We need 10,000 upright brackets a year, two for each small classroom lift. A bracket holds the pivot of a lower scissor arm at the side of the base.

Measure x along the base from the pivot and z from the table. The pivot is at z 27.5. A flanged nylon bush turns in the bracket there: sleeve 10 mm across and 10.8 mm long, flange 15 mm. It needs at least 0.6 mm of end play.

The base is 9.8 to 10.2 mm thick and lies from z 4 to 14. A tab 21 mm long, centred at x 22.5, sticks out 10 mm from its side. Open slits for 3.5 mm screws enter the same edge at x 0 and 45.

At worst the arm pulls along x with 31 N, either way. The bracket also stands on the table.

The bush sets the thickness: a 10.8 mm sleeve less 0.6 mm of play leaves 10.2 mm, so calibrated 10 mm plywood fits. The outline is laser-cut.

The base's tab should take the load, not the screws. A hooked slot, 21.4 mm long and 10.3 mm high, slides over it from the side. Two lips 4 mm high close round its underside and reach the table. The pull makes 31 x 18.5 = 574 N mm about the tab, or about 27 N up and down at its ends.

Two 3.8 mm holes at x 0 and 45 take the screws that stop the bracket sliding off. They are drilled, being too small for the laser.

The bush hole is 10.3 mm, for free turning. A round head of 11 mm radius leaves 5.8 mm of wood about it and backs the whole flange. From there a straight edge slopes down to the base's top at x 56, beyond the second screw.

CAD program (build123d, mm):

```python
"""Bracket, drawn lying flat: x as in the brief, y the height above the table (the brief's z), thickness along z."""

import math
from build123d import *

PLY = 10
PLY_TOL = 0.2  # calibrated laser plywood, bought and gauged to plus or minus this
SLOT_PLAY, SLOT_RISE = 0.2, PLY_TOL + 0.1  # at each end of a tab, and over it
HOOK_H, HOOK_REACH = 4, 4.5  # the lips that close a slot round its tab
CORNER_CUT = 3
CLEAR_D = 3.8  # drilled, as the laser cuts no hole under 0.7 of the board's thickness
NICK_R = 0.5  # the nick in an edge at which a board parts from its sheet
BUSH_D = 10
BUSH_HOLE_D = BUSH_D + 0.3
ARM_R = 11
PIVOT_RISE = 13.5  # from the base's top
BASE_TOP = HOOK_H + PLY
PIVOT_Z = BASE_TOP + PIVOT_RISE
BRACKET_PITCH, BRACKET_TAB = 45, 21
BRACKET_NICK_Z = 7


def polar(length, angle):
    return Vector(length * math.cos(math.radians(angle)), length * math.sin(math.radians(angle)))


BASE_PIVOT = Vector(0, PIVOT_Z)


def tangent(centre, radius, point, hand):
    """Where a line from the point touches the circle; hand 1 lies anticlockwise of the point."""
    way = Vector(point) - Vector(centre)
    return Vector(centre) + polar(radius, math.degrees(math.atan2(way.Y, way.X) + hand * math.acos(radius / way.length)))


def corners(sketch, *points):
    return [sketch.vertices().sort_by_distance(Vector(p))[0] for p in points]


def hooked_slot(tab):
    """The room for a tab that stands on the origin, open between two bevelled lips toward -y."""
    half, mouth = tab / 2 + SLOT_PLAY, tab / 2 - HOOK_REACH
    right = [(mouth + CORNER_CUT, -HOOK_H), (mouth, CORNER_CUT - HOOK_H), (mouth, 0), (half, 0), (half, PLY + SLOT_RISE)]
    with BuildSketch(mode=Mode.PRIVATE) as slot:
        Polygon(*right, *[(-x, y) for x, y in reversed(right)], align=None)
    return slot.sketch


toe = (BRACKET_PITCH + ARM_R, BASE_TOP)
shoulder = tangent(BASE_PIVOT, ARM_R, toe, 1)
slot = hooked_slot(BRACKET_TAB)
with BuildPart() as bracket:
    with BuildSketch() as face:
        with BuildLine():
            Polyline((-ARM_R, PIVOT_Z), (-ARM_R, 0), (toe[0], 0), toe, shoulder)
            RadiusArc(shoulder, (-ARM_R, PIVOT_Z), -ARM_R)
        make_face()
        chamfer(corners(face, (-ARM_R, 0), (toe[0], 0)), CORNER_CUT)
        with Locations((BRACKET_PITCH / 2, HOOK_H)):
            add(slot, mode=Mode.SUBTRACT)
        with Locations((0, HOOK_H + PLY / 2), (BRACKET_PITCH, HOOK_H + PLY / 2)):
            Circle(CLEAR_D / 2, mode=Mode.SUBTRACT)
        with Locations(BASE_PIVOT):
            Circle(BUSH_HOLE_D / 2, mode=Mode.SUBTRACT)
        with Locations((toe[0], BRACKET_NICK_Z)):
            Circle(NICK_R, mode=Mode.SUBTRACT)
    extrude(amount=PLY)

result = bracket.part
```
